Two of these pins sit on top of a robotic mower and tell it that it is raining: a drop that bridges them closes a 3.3 V circuit. Design the pin.

It goes into the plastic cover from above, into a 3.0 mm bore that is 7 mm long. The bore's upper end is a flat, level seat, 5 mm across and, at its middle, 0.65 mm below the floor of a shallow dish. That floor slopes by 8°. The second pin stands 8 mm away, and its seat is 1 mm higher. Take the seat as datum. Below the bore a push-on receptacle for 3 mm pins needs at least 3 mm of bare metal.

The pin must stay put when the receptacle is pushed on from below or pulled off, and water should not creep past it. It must stand proud of the dish, with nothing sharp for a hand that wipes over it. It lives in sun, rain and fertiliser dust for years and must keep conducting. 20,000 a year.

The contact surface has to stay bare, so plating that wears off is no use; 304 stainless resists rain and fertiliser without it, as long as no steady current flows. A steady 3.3 V across wet pins would pit the positive one, the more so with chloride from the fertiliser, so the circuit must feed them for only a few milliseconds at each reading. The shape is a small rivet, and at 20,000 a year it is headed from 3 mm wire in one blow, with hardly any waste.

The shank is 3.05 mm, a press fit in the 3.0 mm bore. It is 11 mm long, so 4 mm stands out below for the receptacle. Its end tapers to 2.4 mm and leads into both.

The head is 4.8 mm across and fills the 5 mm seat with 0.1 mm to spare all round. It stops the pin at the right depth. The cylindrical part is 0.9 mm high, and a cone takes the top to 1.6 mm. As the dish's floor slopes, the cylinder's rim stands 0.6 mm above it on the low side and 0.1 mm under it on the high side; the rim's edge is blunt, at 135°. The head thus stands about 0.95 mm proud at its middle with a sloped edge, and 3 mm of plastic separates the two seats.

The model, in build123d:

```python
"""Rain pin."""

from build123d import *

def outline(points):
    """A polygon; a third number rounds that corner."""
    area = sum(a[0] * b[1] - b[0] * a[1] for a, b in zip(points, points[1:] + points[:1]))
    with BuildSketch() as flat:
        Polygon(*[p[:2] for p in (points if area > 0 else points[::-1])], align=None)
        for x, y, r in (p for p in points if len(p) == 3):
            fillet(flat.vertices().sort_by_distance((x, y, 0))[0], r)
    return flat.sketch


def turned(profile, mode=Mode.ADD, at=(0, 0, 0)):
    """A profile (radius, height), revolved about an upright axis."""
    revolve(Pos(at) * (Plane.XZ * outline(profile)), Axis(at, (0, 0, 1)), mode=mode)


RAIN_PIN = [(0, -11), (1.2, -11), (1.525, -10.5), (1.525, 0), (2.4, 0), (2.4, 0.9), (1.7, 1.6), (0, 1.6)]

with BuildPart() as pin:
    turned(RAIN_PIN)

result = pin.part
```
